A control cabinet stands on the floor beside a test machine. Its lower half needs a floor and a front. Distances are forward from the rear face of the cabinet's back, which is a 2 mm steel sheet.

- Width between the side walls: 311 mm.
- The upper half begins 550 mm above the floor, with its front edge 245 mm forward.
- A mounting plate for switchgear stands inside. Its lower lugs and their screws reach 238 mm forward, from 125 to 165 mm above the floor. From there up to the upper half, the plate and the ends of smaller screws reach 233 mm. Leave at least 15 mm in front of lugs and screw ends.
- At floor level the cabinet may be up to 300 mm deep.
- The cabinet weighs less than 40 kg and rests on this floor. Shoes and mops will hit the front.
- The shell is joined permanently and painted. 20 are made a year.

Floor and front meet along the edge that shoes and mops hit. Made from one sheet, that edge is a bend and not a weld, which saves a seam to grind before painting.

The sheet is 2 mm DC01, laser-cut to 311 mm width and bent twice. The floor butts against the inside of the back. The front rises 265 mm forward of the rear face, so its inner face is at 263 mm, 25 mm clear of the lugs' screws. It could not rise straight from the upper half's edge at 245 mm, because only 5 mm would be left.

The front is upright to 515 mm. A second bend of about 30° then leans it back 20 mm over the last 35 mm, to meet the upper half. There its inner face comes to 243 mm, which leaves only about 10 mm to the smaller screws, where 15 mm is asked; the lower lugs lie far below. The upper half's edge fixes the front here, so the mounting plate must move: with its lugs welded 5 mm further back, the smaller screws reach 228 mm and 15 mm is left. Both bends have a 2 mm inside radius, equal to the sheet. There are no holes: cables and air enter elsewhere, and this face takes the splashes.

The part in CadQuery (millimetres):

```python
"""Console front. Floor and front in one.

The rear face of the cabinet's back lies on y = 132, and forward is -y; the cabinet stands on z = 0.
"""

import cadquery as cq

SHEET = 2
CONSOLE_W = 315
CONSOLE_BACK = 132
BODY_LINE = [(CONSOLE_BACK - SHEET, 0), (-133, 0), (-133, 515), (-113, 550)]
CONSOLE_IN = CONSOLE_W - 2 * SHEET


def beside(points, by):
    """The line that runs by so much to the right of a line of points."""
    ways = [(cq.Vector(*b) - cq.Vector(*a)).normalized() for a, b in zip(points, points[1:])]
    rights = [cq.Vector(w.y, -w.x) for w in ways]
    moves = [(a + b) * (1 / (1 + a.dot(b))) for a, b in zip([rights[0], *rights], [*rights, rights[-1]])]
    return [(p[0] + by * m.x, p[1] + by * m.y) for p, m in zip(points, moves)]


def folded(line, t, width):
    """Sheet that is bent to the right along line, with an inside radius of one thickness."""
    inside = beside(line, t)
    sheet = (
        cq.Workplane("YZ", origin=(-width / 2, 0, 0))
        .polyline([*line, *reversed(inside)])
        .close()
        .extrude(width)
    )
    for points, radius in ((line, 2 * t), (inside, t)):
        for y, z in points[1:-1]:
            sheet = sheet.edges(cq.selectors.NearestToPointSelector((0, y, z))).fillet(radius)
    return sheet


front = folded(BODY_LINE, SHEET, CONSOLE_IN)

result = front
```
